- Fixed half of a catch that holds a tabletop down on a wooden block. 120 a year.
- Datum: middle of the upper edge of the block's front face; depths are downward.
- The top lands on the block's upper face, so nothing may stand above it. The catch's case stops 2.5 mm in front of the face.
- Bolt, when home: 13 mm wide, 5 mm into the face. There its holding surface is 5.16 mm down and its underside 14 mm down.
- As the top closes, the bolt comes from above. The top swings, so the bolt's lower edge is 1 mm behind the face when it passes the upper edge; a bevel, 30 degrees from the closing direction, follows. The keeper must push it back.
- Load: 40 N upward from the bolt.
- The block is wood, with its grain along the face.

The bolt slides over this piece at every closing and then pulls up on it, so bare wood would wear. It is 3 mm brass sheet, laser-cut and tumbled, with one milled ramp, and sits flush in the block.

The outline is 32 × 16.5 mm. A slot of 16 × 9.5 mm gives the bolt 1.5 mm at each side and 0.5 mm below. The bar above it is 5 mm high, just above the holding surface.

The middle of the bar is a 30 degree ramp to match the bevel. At the upper edge it lies 2.6 mm behind the face, while the bolt reaches only 1 mm, so the bolt can't land on the edge. That leaves the edge 0.4 mm thick, but 40 N over the 16 mm span still bends the bar to less than 20 MPa.

Two 2.5 mm countersunk screws, one beside each end of the slot, go into side grain.

CAD program (FreeCAD, mm):

```python
"""Keeper. The origin is the middle of its back; y points up and z out of the block.
The brief's datum is at y = KEEPER_H / 2, z = KEEPER_T."""

from math import radians, tan
import FreeCAD as App
import Part
from FreeCAD import Vector

LEAD_ANGLE, LAND = 30, 0.5  # the bolt's bevel and the keeper's ramp, from the way the top closes
KEEPER_W, KEEPER_CORNER = 32, 1.6
KEEPER_H, KEEPER_BAR = 16.5, 5
KEEPER_T = 3
KEEPER_SLOT = (16, 9.5, 1)  # width, height, corner radius
KEEPER_SLOT_Y = KEEPER_H / 2 - KEEPER_BAR - KEEPER_SLOT[1] / 2
KEEPER_SCREW_X = 12
KEEPER_SCREW_D = 2.5


def clearance_hole(d):
    return round(d * 1.1, 1)


LEAD_SLOPE = tan(radians(LEAD_ANGLE))
RAMP_H = KEEPER_BAR - LAND
KEEPER_RAMP = [(KEEPER_H / 2 - RAMP_H, KEEPER_T), (KEEPER_H / 2, KEEPER_T - RAMP_H * LEAD_SLOPE), (KEEPER_H / 2, KEEPER_T)]


def rounded_plate(width, height, corner):
    plate = Part.makeBox(width, height, KEEPER_T, Vector(-width / 2, -height / 2, 0))
    return plate.makeFillet(corner, [e for e in plate.Edges if e.BoundBox.ZLength > KEEPER_T / 2])


def screw_hole(x):
    hole = Part.makeCylinder(clearance_hole(KEEPER_SCREW_D) / 2, KEEPER_T, Vector(x, 0, 0))
    # a 90 degree countersink is as deep as its radius
    head_r = KEEPER_SCREW_D
    return hole.fuse(Part.makeCone(0, head_r, head_r, Vector(x, 0, KEEPER_T - head_r)))


ramp_points = [Vector(-KEEPER_SLOT[0] / 2, y, z) for y, z in KEEPER_RAMP]
ramp = Part.Face(Part.makePolygon(ramp_points + ramp_points[:1])).extrude(Vector(KEEPER_SLOT[0], 0, 0))

keeper = rounded_plate(KEEPER_W, KEEPER_H, KEEPER_CORNER)
keeper = keeper.cut(rounded_plate(*KEEPER_SLOT).translated(Vector(0, KEEPER_SLOT_Y, 0)))
keeper = keeper.cut(ramp)
for x in (-KEEPER_SCREW_X, KEEPER_SCREW_X):
    keeper = keeper.cut(screw_hole(x))

result = keeper
Part.show(result)
```
